At the very top of a drone's protective cage, six solid carbon rods of 2.5 mm meet in one joint. Design that joint. Datum: the point where the rods' axes cross. Seen from above the rods leave at 30°, 90° and so on in steps of 60°, and each falls 13.1° below the horizontal. Their ends stand 5.3 mm from the datum. The joints at the rods' far ends may already be fixed when this one goes on, so most rods have to enter sideways, from above. The drone may be flown into a ceiling: allow for a 570 N blow from above. That would put 420 N on each rod, but the rods buckle at about 300 N, so design for that. Keep it light. It is used outdoors and hosed down. 80 a year.

Six sloping sockets in one small body would need a complicated mould, so it is printed in nylon powder.

A ball of 7.8 mm carries six fingers that reach 16 mm from the centre and taper from 6.2 to 4.8 mm. Each has a 2.8 mm bore, open on top through a 2.2 mm slot with a flared mouth. The 2.5 mm rod snaps in from above and stays put until it is bonded; the epoxy then fills the slot.

The bore's floor stops the rod. Alone it would see 300 N on 4.9 mm², 61 MPa, which is too much for PA12. The glue therefore has to carry the push: over 10.7 mm of rod it has 84 mm², so 3.6 MPa. Webs 2.4 mm thick join neighbouring fingers and stiffen them against side knocks, with their outer edges scooped out to save weight.

CAD program (build123d, mm):

```python
"""Apex node."""

import itertools
import math
from build123d import *

EQUATOR_Z = 258
RINGS = {  # radius, height over the equator, azimuth of the first node, nodes
    "apex": (0, 300, 0, 1), "crown": (211, 251, 30, 6), "upper six": (304, 155, 0, 6), "upper five": (319, 130, 30, 6),
    "equator": (362, 0, 15, 12), "lower five": (319, -130, 0, 6), "lower six": (304, -155, 30, 6), "base": (211, -251, 0, 6)}
OPENING = [("crown", 270), ("upper six", 240), ("equator", 255), ("equator", 285), ("upper six", 300)]  # corners of the front frame
ROD_LENGTHS = {"Short rod": 152, "Long rod": 176, "Crown rod": 200, "Apex rod": 206}
SOCKET_D, SOCKET_SLOT, ROD_END_PLAY = 2.8, 2.2, 0.1  # a rod snaps into its socket through a slot, which its epoxy then fills
HUB_R, FINGER_ROOT_D, FINGER_TIP_D = 3.9, 6.2, 4.8
WEB_T, WEB_REACH, WEB_FLANK = 2.4, 0.8, 1.9  # a web blends into its fingers at this share of their length, so far from their axes
FINGER_SHORT = 16
TIP_PAD_D = 28
BOTTOM = (Align.CENTER, Align.CENTER, Align.MIN)
CUT = Mode.SUBTRACT


def aim(at, way):
    """A place whose z axis points along way."""
    return Location(Plane(Vector(at), z_dir=Vector(way)))


def polar(r, angle, z=0):
    return Vector(r * math.cos(math.radians(angle)), r * math.sin(math.radians(angle)), z)


NODES = {(ring, first + k * 360 // count): polar(r, first + k * 360 // count, EQUATOR_Z + z)
         for ring, (r, z, first, count) in RINGS.items() for k in range(count)}
CAGE_CENTRE = Vector(0, 0, EQUATOR_Z)
RODS = [(a, b) for a, b in itertools.combinations(NODES, 2) if (NODES[a] - NODES[b]).length < 220
        and not (a in OPENING and b in OPENING) and not a[0] == b[0] == "base"]


def rod_length(a, b):
    return max(length for length in ROD_LENGTHS.values() if length < (NODES[a] - NODES[b]).length - 2 * HUB_R)


def rod_plane(a, b):
    """z runs along the rod from node a to node b, x points out of the cage."""
    way, out = (NODES[b] - NODES[a]).normalized(), NODES[a] - CAGE_CENTRE
    return Plane((0, 0, 0), x_dir=out - way * out.dot(way), z_dir=way)


def neighbours(node):
    """The nodes that its rods lead to, in turn round the node."""
    face = Plane(NODES[node], z_dir=NODES[node] - CAGE_CENTRE)
    turn = lambda other: math.atan2(face.to_local_coords(NODES[other]).Y, face.to_local_coords(NODES[other]).X)
    return sorted((b if a == node else a for a, b in RODS if node in (a, b)), key=turn)


def web_outline(a, b, reach):
    angle = a.get_angle(b)
    half = math.radians(angle / 2)
    centre = polar(reach / math.cos(half), angle / 2)
    with BuildSketch(Plane((0, 0, 0), x_dir=a, z_dir=a.cross(b))) as web:
        Polygon((0, 0), (reach, 0), centre, polar(reach, angle), align=None)
        with Locations(centre):
            Circle(reach * math.tan(half) - WEB_FLANK, mode=CUT)
    return web.sketch


def star(node, finger):
    """Hub, one finger a rod, and webs between neighbouring fingers."""
    ways = [rod_plane(node, other).z_dir for other in neighbours(node)]
    Sphere(HUB_R, rotation=(17, 23, 0))
    for way in ways:
        with Locations(aim(way * 2, way)):
            Cone(FINGER_ROOT_D / 2, FINGER_TIP_D / 2, finger - 2, align=BOTTOM)
    for a, b in zip(ways, ways[1:] + ways[:1]):
        if a.get_angle(b) < 80:
            extrude(web_outline(a, b, finger * WEB_REACH), WEB_T / 2, both=True)


def socket_section(plane):
    """A bore with two lips, and a lead-in beyond them."""
    lip, r = SOCKET_SLOT / 2, SOCKET_D / 2
    half = [(0, lip), (r + 0.2, lip), (r + 1.2, r), (TIP_PAD_D / 2, r)]
    with BuildSketch(plane) as section:
        Circle(r)
        Polygon(*half, *[(x, -y) for x, y in reversed(half)], align=None)
    return section.sketch


def sockets(node, finger):
    """Each socket's floor is a stop for its rod's end."""
    for other in neighbours(node):
        plane = rod_plane(node, other)
        floor = ((NODES[other] - NODES[node]).length - rod_length(node, other)) / 2 - ROD_END_PLAY
        extrude(socket_section(plane.offset(floor)), finger, dir=plane.z_dir, mode=CUT)


node = ("apex", 0)
finger = FINGER_SHORT

with BuildPart() as part:
    star(node, finger)
    sockets(node, finger)

result = part.part
```
